This nut closes a cable clamp on the end of a plastic tube. Two such tubes stand side by side, 27 mm between axes. Datum z = 0 is the tube's end, z away from it.

- Tube thread: M22 x 1.5, from z = -10.5 mm to 0.
- The clamp in front of the tube: a ring 19.6 mm wide to z = 2 mm, then flexible fingers. Their tips have an outer cone at 20 degrees to the axis, 8.28 mm in radius at z = 8 mm and 7.55 mm at z = 10 mm. The nut must hold them there.
- Cable: 13.3 mm, already in place, running on to the vehicle.
- Both nuts are tightened with a slotted socket.
- It should allow some retightening.
- Near 1,000 V contacts: flame class V-0.
- Outdoor vehicle use, -30 to +50 °C; 40,000 a year.

Glass-filled PA6 V0 keeps the thread stiff while the cone is under load. The nut is injection moulded on a core that unscrews.

The 27 mm spacing settles the outside. The threaded skirt is round, 25.6 mm, leaving 1.4 mm between the nuts. A hexagon round that skirt would measure 29.6 mm over its corners and strike its neighbour. So the hexagon is only 19 mm across flats and stands beyond the skirt, from z = 8.5 to 14.5 mm, where a socket has room.

Inside there are 9 mm of thread, then a 20 degree cone on the same line as the fingers' tips. The step behind the thread lies at z = 1.5 mm, one pitch short of the tube's end, so one more turn is left for retightening. The outlet is about 14.4 mm wide, clears the cable, and is flared at its edge so that it doesn't cut the jacket.

The model, in build123d:

```python
"""Gland nut. Tightened on the collet with a slotted 19 mm socket, one turn short of the sleeve's end; the squeezed jacket keeps it tight"""

from math import radians, tan
from build123d import *

DRAFT = 0.5
WALL = 2
FLANGE_T = 4
DC_TAIL = dict(floor=FLANGE_T, ring=9, cord=1.5, shoulder=12.6, collar=19, collar_t=5, barrel=15, length=24, bore=11.5, depth=18, lead=13.3, seat=17.5, seat_l=9)
GLAND_D = 22
GLAND_PITCH = 1.5
GLAND_L = 9
NUT_D, NUT_FLATS, NUT_HEX_Z, NUT_TOP = 25.6, 19, 8.5, 14.5  # from the sleeve's end
COLLET_D = 19.6
COLLET_L = 10
COLLET_CONE = 20
CUT = Mode.SUBTRACT


def level(z):
    return Plane.XY.offset(z)


def turned(*points):
    """A solid of revolution about z from (radius, z) points."""
    with BuildPart() as piece:
        with BuildSketch(Plane.XZ):
            Polygon(*points, align=None)
        revolve(axis=Axis.Z)
    return piece.part


def gland_cone(z):
    """A point of the cone on which the nut closes the collet; z from the sleeve's end."""
    return DC_TAIL["lead"] / 2 + 0.9 + (COLLET_L - z) * tan(radians(COLLET_CONE)), z


mouth, hole = GLAND_PITCH - GLAND_L, gland_cone(COLLET_L + 1)
with BuildPart() as nut:
    add(turned((0, mouth), (NUT_D / 2, mouth), (NUT_D / 2 - 0.1, GLAND_PITCH + WALL), (0.59 * NUT_FLATS, NUT_HEX_Z), (0, NUT_HEX_Z)))
    with BuildSketch(level(NUT_HEX_Z)):
        RegularPolygon(NUT_FLATS / 2, 6, major_radius=False, rotation=30)
    extrude(amount=NUT_TOP - NUT_HEX_Z, taper=DRAFT)
    add(turned((0, mouth), (GLAND_D / 2, mouth), (GLAND_D / 2, GLAND_PITCH), (COLLET_D / 2 + 0.35, GLAND_PITCH), gland_cone(3), hole,
               (hole[0] + 0.1, NUT_TOP - 0.6), (hole[0] + 0.7, NUT_TOP), (0, NUT_TOP)), mode=CUT)

result = nut.part
```
